We need the top guard of a small indoor toy drone: it keeps hands off four rotors and lets air down to them. Heights are from the floor, radii from the centre.

The frame's rim ends at height 33, with a band from radius 59.2 to 59.9. Just inside it eight sockets, 3.7 mm wide, stand at radius 56.1 with their tops at height 31. Those at 22.5° and every 90° on have holes 1.9 mm wide and 3 mm deep. Those at 67.5° and every 90° on pass 1.4 × 8 mm screws from below, heads seated at height 27. A lamp strip at radius 58.1 to 58.3 reaches height 32.9 and must not climb out.

The rotors are 39 mm across, at radius 32 on the diagonals, and reach height 34.1. The toy may be 55 mm high and 135 mm across. A catching hand presses 10 N on the middle. Yearly need: 200,000.

The guard has to be open, light and tough, so it is a PP lattice moulded in a straight pull. A shallow dome of 200 mm radius turns down through a 14 mm shoulder to the rim. Its curve helps thin ribs carry a hand's push, and its underside stays 11.8 mm above the rotors' hubs.

A 23 mm disc takes the hand in the middle. Four ribs 3.6 mm wide lead from it to the ring, and branching ribs 1.5 mm wide fill the space between. All are 1.5 mm deep. The weak spot is a hard poke on one thin rib, which can bend it for good.

The ring at the edge closes over the lamp strip. Eight posts reach down to the sockets. Four end in 1.8 mm pins that locate the cage. The other four have 1.1 mm pilots, 4.6 mm deep, for the 4 mm of screw that stands above the sockets.

CAD program (build123d, mm):

```python
"""Upper cage."""

import math
from build123d import *

RIM_R = 60
HEIGHT = 50
WALL = 1.0
DRAFT = 1  # degrees, on the ring's inner wall
RIB_DRAFT = 0.6  # degrees, on the lattice
LEAD_IN = 0.3
QUARTERS = (0, 90, 180, 270)
DIAGONALS = (45, 135, 225, 315)
SEAM = 33  # between the cage and the rim band
DOME_R, SHOULDER_R, RING_OUT = 200, 14, 59.8  # the crown, the radius that turns it down, and where that ends on the seam
LATTICE_T = 1.5
RING_TOP, RING_IN = 35.6, 57.9
DISC_R, DISC_RIM = 11.5, 1.5
DIMPLE_D, DIMPLE_H = 1.6, 0.2  # on each broad rib, where the inner zigzag meets it
BROAD_W, THIN_W = 3.6, 1.5
WINDOW_R, FOOT_ROUND, RIB_ROUND = 0.55, 0.8, 0.4
STAR = (22, 14.6, 12)  # radii at which a zigzag meets the broad, the middle and the diagonal rib
INNER_ZIGZAG = (41, 29.5, 39.3)
OUTER_ZIGZAG = (60.5, 41.2, 55.5)
POST_ANGLE, POST_R = 22.5, 56.1
POST_D, POST_HEAD, POST_WEB, POST_TOP, POST_DRAFT = 3.3, 2.8, 2.2, 42, 1
PIN_POSTS, SCREW_POSTS = ([angle + side * POST_ANGLE for angle in QUARTERS] for side in (1, -1))  # pins locate the cage, screws hold it
PIN_D = 1.8
PIN_L = 2.7
RIM_SCREW_L = 8
LUG_W, LUG_H, LUG_OUT = 7, 1.2, 0.5
BAND_Z = 27
SOCKET_TOP = 31
PILOT_D = 1.1
LOW = (Align.CENTER, Align.CENTER, Align.MIN)
HIGH = (Align.CENTER, Align.CENTER, Align.MAX)
OUTWARD = (Align.MIN, Align.CENTER)


def polar(radius, angle, across=0.0):
    """The point at that radius and angle, moved across to the left."""
    c, s = math.cos(math.radians(angle)), math.sin(math.radians(angle))
    return radius * c - across * s, radius * s + across * c


def lean(height, angle=DRAFT):
    return height * math.tan(math.radians(angle))


def turned(angles):
    return Locations(*[Rot(0, 0, angle) for angle in angles])


def drafted(outline, height, angle):
    """A level outline drawn up or down by height, narrowing as it goes."""
    z, way, prisms = outline.faces()[0].center().Z, (0, 0, math.copysign(1, height)), []
    for region in outline.faces():
        with BuildPart() as prism:
            extrude(region, abs(height), dir=way)
            draft([face for face in prism.faces() if abs(face.normal_at().Z) < 0.5], Plane((0, 0, z), z_dir=way), angle)
        prisms.append(prism.part)
    return prisms


def dome_section(depth, inside):
    """Half section of all that lies under the dome, that deep below its skin, out to the radius inside at the seam."""
    centre, arm = HEIGHT - DOME_R, DOME_R - SHOULDER_R
    to_seam = math.hypot(RING_OUT, SEAM - centre)
    angle = math.degrees(math.atan2(SEAM - centre, RING_OUT) + math.acos((arm**2 + to_seam**2 - SHOULDER_R**2) / (2 * arm * to_seam)))
    across, up = polar(arm, angle)  # the shoulder's centre
    up += centre
    radius = SHOULDER_R - depth
    dx, dz = polar(radius, angle)
    crown_end = (across + dx, up + dz)
    if inside is None:
        foot = (across + math.sqrt(radius**2 - (SEAM - up) ** 2), SEAM)
    else:
        foot = (inside, up + math.sqrt(radius**2 - (inside - across) ** 2))
    with BuildSketch(Plane.XZ) as section:
        with BuildLine():
            RadiusArc((0, HEIGHT - depth), crown_end, DOME_R - depth)
            RadiusArc(crown_end, foot, radius)
            Polyline(foot, *([] if inside is None else [(inside + lean(foot[1] - SEAM), SEAM)]), (0, SEAM), (0, HEIGHT - depth))
        make_face()
    return section.sketch


def lattice_windows():
    """The seven openings between a broad rib along x and the diagonal rib, as solids that reach down to the ring."""
    reach = RIM_R + 4
    bars = [((0, 0), polar(reach + 2, 0), BROAD_W), ((0, 0), polar(reach + 2, 45), THIN_W), (polar(STAR[1], POST_ANGLE), polar(reach + 2, POST_ANGLE), THIN_W),
            (polar(STAR[0], 0), polar(STAR[2], 45), THIN_W)]
    for broad, middle, diagonal in (INNER_ZIGZAG, OUTER_ZIGZAG):
        bars += [(polar(middle, POST_ANGLE), polar(broad, 0), THIN_W), (polar(middle, POST_ANGLE), polar(diagonal, 45), THIN_W)]
    with BuildSketch(Plane.XY.offset(HEIGHT)) as plan:
        Polygon((0, 0), polar(reach, 0), polar(reach, POST_ANGLE), polar(reach, 45), align=None)
        Circle(DISC_R, mode=Mode.SUBTRACT)
        for start, end, width in bars:
            way = Vector(end) - Vector(start)
            with Locations(Location(start, math.degrees(math.atan2(way.Y, way.X)))):
                Rectangle(way.length, width, align=OUTWARD, mode=Mode.SUBTRACT)
    windows = []
    for face in plan.sketch.faces():
        inner = [v for v in face.vertices() if math.hypot(v.X, v.Y) < RING_IN]
        with BuildPart() as window:
            if len(inner) < len(face.vertices()):  # it opens onto the ring, where the ribs' feet are rounded
                add(drafted(face, RING_TOP - HEIGHT, RIB_DRAFT))
                fillet(window.edges().group_by(Axis.Z)[0], FOOT_ROUND)
            add(drafted(face.fillet_2d(WINDOW_R, inner), RING_TOP - HEIGHT, RIB_DRAFT), mode=Mode.INTERSECT if window.part else Mode.ADD)
        windows.append(window.part)
    return windows


def post():
    """A post under a middle rib, webbed to the ring; its head swells the rib, and its foot stands on a socket of the frame."""
    seat = Rot(0, 0, POST_ANGLE) * Pos(POST_R, 0)
    with BuildPart() as head:
        with Locations(seat * Pos(0, 0, RING_TOP)):
            Cone(POST_HEAD / 2, POST_HEAD / 2 - lean(POST_TOP - RING_TOP, 2 * POST_DRAFT), POST_TOP - RING_TOP, align=LOW)
        revolve(dome_section(RIB_ROUND / 2, None), Axis.Z, mode=Mode.INTERSECT)
    with BuildPart() as body:
        with BuildSketch(Plane.XY.offset(POST_TOP), mode=Mode.PRIVATE) as plan:
            with Locations(seat):
                Circle(POST_D / 2)
                Rectangle(POST_D, POST_WEB, align=OUTWARD)
        add(drafted(plan.sketch, SEAM - POST_TOP, POST_DRAFT))
        revolve(dome_section(LATTICE_T, RING_IN), Axis.Z, mode=Mode.INTERSECT)
        add(head.part)
        with Locations(seat * Pos(0, 0, SOCKET_TOP)):
            Cone(*(POST_D / 2 - lean(POST_TOP - z, POST_DRAFT) for z in (SOCKET_TOP, SEAM)), SEAM - SOCKET_TOP, align=LOW)
    return body.part


def pilot(depth):
    """The hole for a thread-forming screw that comes from below, with its lead-in."""
    with BuildPart() as hole:
        Cylinder(PILOT_D / 2, depth, align=LOW)
        Cone(PILOT_D / 2 + 0.2, PILOT_D / 2, 0.2, align=LOW)
    return hole.part


def cage_room_section(depth):
    """Half section of the room under the cage. The disc is thinned inside its rim, to a flat for the ejector pin"""
    radius, top, low = DISC_R - DISC_RIM, HEIGHT - WALL, HEIGHT - 2 * WALL
    with BuildSketch(Plane.XZ) as section:
        add(Plane.XZ.to_local_coords(dome_section(depth, RING_IN)))
        Polygon((0, low), (radius, low), (radius - 3 * WALL, top), (0, top), align=None)
    return section.sketch


windows = lattice_windows()
with BuildPart() as lug:
    with BuildSketch(Plane.XY.offset(SEAM)):
        with Locations((RIM_R + LUG_OUT, 0)):
            RectangleRounded(2.4, LUG_W, 0.6, align=(Align.MAX, Align.CENTER))
    extrude(amount=LUG_H, taper=3)
with BuildPart() as cage:
    revolve(dome_section(0, None), Axis.Z)
    revolve(cage_room_section(LATTICE_T), Axis.Z, mode=Mode.SUBTRACT)
    with turned(QUARTERS):
        add(windows + [window.mirror(Plane.XZ) for window in windows], mode=Mode.SUBTRACT)
    skin = [cage.faces().filter_by(kind).sort_by(lambda face: face.bounding_box(optimal=False).max.Z)[-1] for kind in (GeomType.SPHERE, GeomType.TORUS)]
    crown_edges, shoulder_edges = (set(face.edges()) for face in skin)
    fillet([edge for edge in crown_edges ^ shoulder_edges if abs((edge @ 0.5).Y) > 0.01 and (edge @ 0.5).Z > SEAM + 1], RIB_ROUND)
    with turned(QUARTERS + DIAGONALS):
        add(post())
    with turned(PIN_POSTS):
        add(lug.part)
        with Locations((POST_R, 0, SOCKET_TOP)):
            Cylinder(PIN_D / 2, PIN_L, align=HIGH)
    chamfer(cage.edges().group_by(Axis.Z)[0], LEAD_IN)
    with turned(SCREW_POSTS), Locations((POST_R, 0, SOCKET_TOP)):
        add(pilot(BAND_Z + RIM_SCREW_L + 0.6 - SOCKET_TOP), mode=Mode.SUBTRACT)
    with Locations((0, 0, HEIGHT - DOME_R)), turned(QUARTERS), Locations(Rot(0, math.degrees(math.asin(INNER_ZIGZAG[0] / DOME_R)), 0) * Pos(0, 0, DOME_R - DIMPLE_H)):
        Cone(DIMPLE_D / 2 - DIMPLE_H, DIMPLE_D / 2 + DIMPLE_H, 2 * DIMPLE_H, align=LOW, mode=Mode.SUBTRACT)

result = cage.part
```
